A plug closes the rear of a gripper's air cylinder and must come out for service. Datum: the housing's rear face; depths in mm.
- The bore is 32 across. From depth 6.5 outward it widens to 34, with a short 30° lead-in, about 1 mm long, at the step.
- A circlip for a 34 bore, 1.5 thick, holds the plug. Its front side lies at 4.5.
- The piston's rubber bumper, 26 across, lands on the plug's inner face at depth 12.5.
- An air drilling, 2 across, enters the bore at depth 14 and must stay open.
- Seal: O-ring 28 × 2.
- Pressure up to 8 bar, or 643 N; a landing piston gives about 1.8 kN.
- Once the circlip is out, there must be something to grip the plug by.
- One per gripper, 1,000 a year.

The shape is round throughout, so I turn it from 6061 bar in two chuckings and anodise it.

It is 8 mm long, from the bumper's landing face to the circlip. The front is 31.9 mm across and fits the bore. A flange of 33.9 mm, 1.9 mm thick, sits in the wider mouth and keeps the plug from sliding inward. The flange stops 0.1 mm short of the step, so the circlip always has room to snap in. Pressure then pushes the plug back against the circlip.

The O-ring groove is 2.7 mm wide with a 28.7 mm floor. That leaves 1.65 mm for the 2 mm cord, a squeeze of about 17%. It lies near the inner end, in the true bore and clear of the lead-in.

A screw pulls the plug by a blind M5 hole on the axis of its outer face, drilled 5.5 mm deep and tapped 4 mm deep with a bottoming tap. A plain dish, 16 mm across and 3 mm deep, would be no sure grip: its wall is straight and smooth, with no undercut or thread, so a tool slips out while the O-ring holds the plug. Below the drill's point 1.7 mm of metal stays, and the hole can't leak.

The model, in CadQuery:

```python
"""Rear cover. z runs outward from its inner face, which lies 12.5 mm deep in the housing.

MOUTH_X, CLIP_X and COVER_X count from the housing's front face, 115 mm from its rear face.
"""

import cadquery as cq

LEAD_IN = 0.3  # chamfer round the inner face and at the mouth of the hole
BORE_D = 32
MOUTH_D = 34
MOUTH_X = 108.5
CLIP_X = 110.5
COVER_X, COVER_PLAY = 102.5, 0.1
M5, M5_CORE = 5, 4.2
PULL_TAP, PULL_DRILL, PULL_POINT = 4, 5.5, 0.76  # depths of thread and drill, and the length of a 140 degree point
ORING_ROOT = 28.7
ORING_SLOT = 2.7
ORING_LAND = 1.3
COVER_L = CLIP_X - COVER_X


def cover_profile():
    """The cover's outside, as (radius, z) from its inner face."""
    r, flange, step = (BORE_D - COVER_PLAY) / 2, (MOUTH_D - COVER_PLAY) / 2, MOUTH_X - COVER_X + COVER_PLAY
    return [(r - LEAD_IN, 0), (r, LEAD_IN), (r, ORING_LAND), (ORING_ROOT / 2, ORING_LAND), (ORING_ROOT / 2, ORING_LAND + ORING_SLOT),
            (r, ORING_LAND + ORING_SLOT), (r, step), (flange, step), (flange, COVER_L)]


def pull_profile():
    """The blind M5 hole for the screw that pulls the cover, as (radius, z) from its mouth to the drill's point."""
    r, core, thread_end, drill_end = M5 / 2, M5_CORE / 2, COVER_L - PULL_TAP, COVER_L - PULL_DRILL
    return [(r + LEAD_IN, COVER_L), (r, COVER_L - LEAD_IN), (r, thread_end), (core, thread_end), (core, drill_end), (0, drill_end - PULL_POINT)]


cover = (
    cq.Workplane("XZ")
    .polyline([(0, 0), *cover_profile(), *pull_profile()])
    .close()
    .revolve(360, (0, 0, 0), (0, 1, 0))
)

result = cover
```
